- Two cabinet doors meet in the middle, and only the front one has a lock. This piece, on the rear door, must keep that door shut while the front one is closed.
- Datum: the rear door's free edge and the doors' common back plane; both doors are 30 mm thick and 964 mm high.
- The rear door's galvanised rim is 1.2 mm thick at that edge, and stops 2 mm short of the back plane.
- The front door begins 3 mm beyond the edge.
- Behind the back plane there are 7 mm to a fixed post.
- An inductive switch, 8 mm square and with a range of 4 mm, looks at the piece from 3.5 mm behind the back plane, 918 mm above the door's foot. Its axis lies 3 mm inside the rear door's free edge.
- Load: a 500 N pull on the rear door.
- Outdoor damp; 200 a year.

The front door can hold the rear one if something on the rear door reaches behind it. An angle does this: one leg lies inside the rear door's rim, and the other runs 11.5 mm past the edge, of which 8.5 mm lie behind the front door.

It is folded from 2 mm galvanised steel. Steel welds to the rim and is what an inductive switch sees best; at 2 mm thick its flat would leave the switch a gap of 1.5 mm. But the switch faces the bend, which is rounded to 4 mm outside: on the switch's axis the lip alone would leave a gap of 4.25 mm, beyond its range, and a shut door might be missed. So the rear door's designer is asked for a flat target of galvanised steel, 12 × 12 × 2 mm, glued to the finished door's back at the switch's height. Pushed up against the bend, it reaches 0.3 mm past the axis and brings the gap there to 1.5 mm; the lip fills the rest of the switch's view. The target is a piece of its own because the door's back panel goes in after the lip is welded, and a tongue on the lip would bar its way; the model below is the lip alone. If the whole pull lands on 100 mm of lip, it bends with 500 × 12.7 / (100 × 2² / 6) = 95 MPa.

The welded leg is 25 mm deep over the bend, most of the door's thickness, so the pull doesn't peel the rim. At 958 mm the lip stops 3 mm short of the door at each end.

The part in build123d (millimetres):

```python
"""Door lip, in the vehicle's coordinates: the rear door's free edge is at x = -23 with the front door toward +x, the doors' back plane at y = -455 with the post toward +y, and the door's foot at z = 742.1."""

import math
from build123d import *

CAB_Y = 485
CAB_Z = (705, 1745)
T = 1.2
OPEN_X = (-943, 901)
HEADER = 35
DOOR_T = 30
DOOR_GAP = (2.1, 4)
DOOR_SPLIT = -21.5
HINGE_GAP = 8
LIP_T, LIP_REACH, LIP_LEG = 2, 10, 23
OPEN_Z = (CAB_Z[0] + HEADER, CAB_Z[1] - HEADER)
DOOR_Z = (OPEN_Z[0] + DOOR_GAP[0], OPEN_Z[1] - DOOR_GAP[1])
DOOR_X = ((OPEN_X[0] + HINGE_GAP, DOOR_SPLIT - 1.5), (DOOR_SPLIT + 1.5, OPEN_X[1] - HINGE_GAP))
DOOR_BACK = DOOR_T - CAB_Y
LIP_X = DOOR_X[0][1] - T - LIP_T


def outline(*corners):
    """A flat face through corners (u, v), or (u, v, radius) where they are rounded."""
    points, ends, edges = [Vector(c[0], c[1]) for c in corners], [], []
    for k, (p, c) in enumerate(zip(points, corners)):
        a, b = (points[k - 1] - p).normalized(), (points[(k + 1) % len(points)] - p).normalized()
        r, half = c[2] if len(c) > 2 else 0, math.radians(a.get_angle(b)) / 2
        ends.append((p + a * (r / math.tan(half)), p + (a + b).normalized() * (r / math.sin(half) - r), p + b * (r / math.tan(half))) if r else (p, p, p))
    for (start, middle, end), following in zip(ends, ends[1:] + ends[:1]):
        if (end - start).length > 1e-6:
            edges.append(Edge.make_three_point_arc(start, middle, end))
        if (following[0] - end).length > 1e-6:
            edges.append(Edge.make_line(end, following[0]))
    return Face(Wire(edges))


def folded(t, *corners, r=None):
    """The section of a sheet t thick: corners run along one face with the metal on their left, and each is a bend of inner radius r, or of its own."""
    points, r = [Vector(c[0], c[1]) for c in corners], r or t
    ways = [(b - a).normalized() for a, b in zip(points, points[1:])]
    near, far = [], []
    for k, p in enumerate(points):
        a, b = ways[max(k - 1, 0)], ways[min(k, len(ways) - 1)]
        q, turn = p + Vector(-a.Y - b.Y, a.X + b.X) * (t / (1 + a.dot(b))), a.cross(b).Z
        inner = corners[k][2] if len(corners[k]) > 2 else r
        radii = (0, 0) if abs(turn) < 1e-6 else (inner + t, inner) if turn > 0 else (inner, inner + t)
        near.append((p.X, p.Y, radii[0]))
        far.append((q.X, q.Y, radii[1]))
    return outline(*near, *far[::-1])


def prism(axis, faces, start, end, mode=Mode.ADD):
    """Extrudes faces along an axis from start to end; their (u, v) are (y, z), (x, z) or (x, y)."""
    plane, way = {"X": (Plane.YZ, Vector(1, 0, 0)), "Y": (Plane.XZ, Vector(0, 1, 0)), "Z": (Plane.XY, Vector(0, 0, 1))}[axis]
    faces = faces if isinstance(faces, list) else [faces]
    extrude([Pos(way * start) * (plane * f) for f in faces], amount=end - start, dir=way, mode=mode)


x = LIP_X + LIP_T
with BuildPart() as lip:
    prism("Z", folded(LIP_T, (x, DOOR_BACK - LIP_LEG), (x, DOOR_BACK), (DOOR_SPLIT + LIP_REACH, DOOR_BACK)), DOOR_Z[0] + 3, DOOR_Z[1] - 3)

result = lip.part
```
